A controller's air line ends in this connector, at 1.7 bar at most, and at 0.6 bar of vacuum when the pump sucks. Datum: the outer face of the case wall, on the hole's axis, depth inward. The wall is 2.9 mm thick, and its 10.8 mm hole is split by the case seam. Below the axis a fork with a 3.2 mm gap stands 9 mm deep; its top is 5.6 mm and the floor 10.1 mm under the axis. Inside, a silicone tube of 3 mm bore leaves upward at a depth of 11 mm. The hose's plug has an 8.0 mm shank, then a 7.4 mm nose ending 9 mm from its shoulder. Two lugs, 10.2 mm across, 2.6 wide and 1.8 thick, start 2.1 mm from the shoulder and lock by a 60 degree turn. An O-ring 4 x 2 seals the nose's end. The hose is plugged in daily, by one hand. 30,000 a year.

The split hole lets me trap the part instead of fastening it: two 13 mm flanges stand either side of the wall and the shells close on a 10.6 mm neck. A tongue 3 mm wide drops into the fork and takes the twist of locking. The bore is 7.7 mm, so it grips the 8 mm O-ring when the plug comes out. Its floor leaves 1.6 mm for the 2 mm cord, a squeeze of a fifth. At 1.7 bar the air pushes the plug out with 46.6 × 0.17 = 8 N, which the lugs take behind the outer flange. They enter by two grooves and turn in two windows. Ridges 0.3 mm high keep them there, and 0.5 mm of push-in travel lets them pass. Vacuum draws the plug in with 46.6 × 0.06 = 2.8 N, less than the 7 N of the squeezed ring, so the lugs stay behind the ridges. A barb points upward for the tube. It is moulded in ABS in two side halves, which form the windows, with slides for bore and barb.

The part in CadQuery (millimetres):

```python
"""Air socket: z runs into the case from the outer face of its wall, on the hole's axis, and x points up."""

import math
import cadquery as cq

DRAFT = 0.5
WALL = 2.9
SOCKET_D = 10.6
SOCKET_FLANGE = 13
SOCKET_MOUTH, SOCKET_BORE, SOCKET_WAY, SOCKET_L, BRANCH_AT, NOSE_L, SEAL_ROOM = 8.2, 7.7, 1.9, 15, 11, 9, 1.6
LUG_R, LUG_W, LUG_T, LUG_PLAY, LOCK_TURN = 5.1, 2.6, 1.8, 0.15, 60  # the hose plug's bayonet
LOCK_RIDGE, RIDGE_W, RIDGE_LEAD, RIDGE_HOLD, LOCK_PUSH = 0.3, 1.2, 25, 60, 0.5  # the lugs rest behind two ridges, and the plug is pushed in to pass them
TONGUE_AT, TONGUE_W, TONGUE_L, TONGUE_REACH = 9, 3, 4, 9.5  # keeps the air socket from turning
BARB_D = 4.3
BARB_L = 6


def sin(degrees):
    return math.sin(math.radians(degrees))


def cos(degrees):
    return math.cos(math.radians(degrees))


def tan(degrees):
    return math.tan(math.radians(degrees))


def post(d, height, draft=DRAFT):
    """A drafted round that starts d across on z = 0 and narrows along +z, or along -z if the height is negative."""
    cone = cq.Solid.makeCone(d / 2, d / 2 - abs(height) * tan(draft), abs(height), dir=cq.Vector(0, 0, height))
    return cq.Workplane(obj=cone)


def turned(profile):
    points = [(0, profile[0][1]), *profile, (0, profile[-1][1])]
    return cq.Workplane("XZ").polyline(points).close().revolve(360, (0, 0, 0), (0, 1, 0))


FLANGE_T = 1.7
PLUG_AT = -FLANGE_T - LOCK_PUSH  # the grip's shoulder


def barb(length=BARB_L, d=BARB_D):
    """A barbed nozzle along z from 0."""
    return turned([(0.44 * d, 0), (0.44 * d, length - 2.6), (d / 2, length - 2.5), (0.44 * d, length)])


SOCKET_FLOOR, CHAMBER_D, CHAMBER_END = PLUG_AT + NOSE_L + SEAL_ROOM, 4, SOCKET_L - 1.8


def socket_room():
    """The mouth for the plug's shank, a lead-in, the bore that grips the O-ring, the floor on which that seals, and the chamber under the barb."""
    mouth, bore = SOCKET_MOUTH / 2, SOCKET_BORE / 2
    return turned([(mouth + 0.3, -FLANGE_T), (mouth, 0.3 - FLANGE_T), (mouth, LUG_T + LOCK_PUSH + 0.3), (bore + 0.02, LUG_T + LOCK_PUSH + 1.4), (bore - 0.02, SOCKET_FLOOR),
                   (CHAMBER_D / 2, SOCKET_FLOOR), (CHAMBER_D / 2 - 0.1, CHAMBER_END)])


def lock_ridge():
    """The O-ring, squeezed by a fifth, holds a lug behind it with 7 N; a push of 20 N lifts the lug over."""
    return (
        cq.Workplane("XZ", origin=(0, SOCKET_MOUTH / 2, 0))
        .polyline([
            (-RIDGE_W / 2, 0),
            (RIDGE_W / 2, 0),
            (RIDGE_W / 2 - LOCK_RIDGE / tan(RIDGE_LEAD), LOCK_RIDGE),
            (-RIDGE_W / 2 + LOCK_RIDGE / tan(RIDGE_HOLD), LOCK_RIDGE),
        ])
        .close()
        .extrude(SOCKET_MOUTH / 2 - LUG_R - LUG_PLAY)
    )


neck, flange, inner = SOCKET_D / 2, SOCKET_FLANGE / 2, WALL + 0.4
ridge = lock_ridge().translate((0, 0, -0.1))
window = 2 * (LUG_R * sin(LOCK_TURN / 2) + LUG_W / 2 * cos(LOCK_TURN / 2))

# its two flanges lie either side of the wall, and the shells close on its neck
socket = turned([(flange, -FLANGE_T), (flange, -0.1), (neck, -0.1), (neck, inner), (flange, inner + 0.05), (flange, inner + FLANGE_T),
                 (neck, inner + FLANGE_T + 0.05), (neck, SOCKET_L - 0.1), (1, SOCKET_L)])
socket = socket.union(barb(BARB_L + 1).rotate((0, 0, 0), (0, 1, 0), 90).translate((neck - 1, 0, BRANCH_AT)))
socket = socket.union(cq.Workplane(origin=(-TONGUE_REACH / 2, 0, TONGUE_AT)).box(TONGUE_REACH, TONGUE_W, TONGUE_L))
socket = socket.cut(socket_room())

# the lugs go in by these grooves
grooves = (
    cq.Workplane(origin=(0, 0, -FLANGE_T))
    .rect(LUG_W + 2 * LUG_PLAY, SOCKET_FLANGE)
    .extrude(FLANGE_T - 0.1)
    .rotate((0, 0, 0), (0, 0, 1), -LOCK_TURN / 2)
    .intersect(cq.Workplane(origin=(0, 0, -FLANGE_T)).circle(LUG_R + LUG_PLAY).extrude(FLANGE_T - 0.1))
)
socket = socket.cut(grooves)

# and turn in these windows, to their far ends
socket = socket.cut(
    cq.Workplane(origin=(0, 0, -0.1)).box(window, SOCKET_FLANGE, LUG_T + LOCK_PUSH + 0.1, centered=(True, True, False))
)
socket = socket.union(ridge).union(ridge.rotate((0, 0, 0), (0, 0, 1), 180))
socket = socket.cut(
    post(SOCKET_WAY, neck + BARB_L).rotate((0, 0, 0), (0, 1, 0), -90).translate((neck + BARB_L, 0, BRANCH_AT))
)

result = socket
```
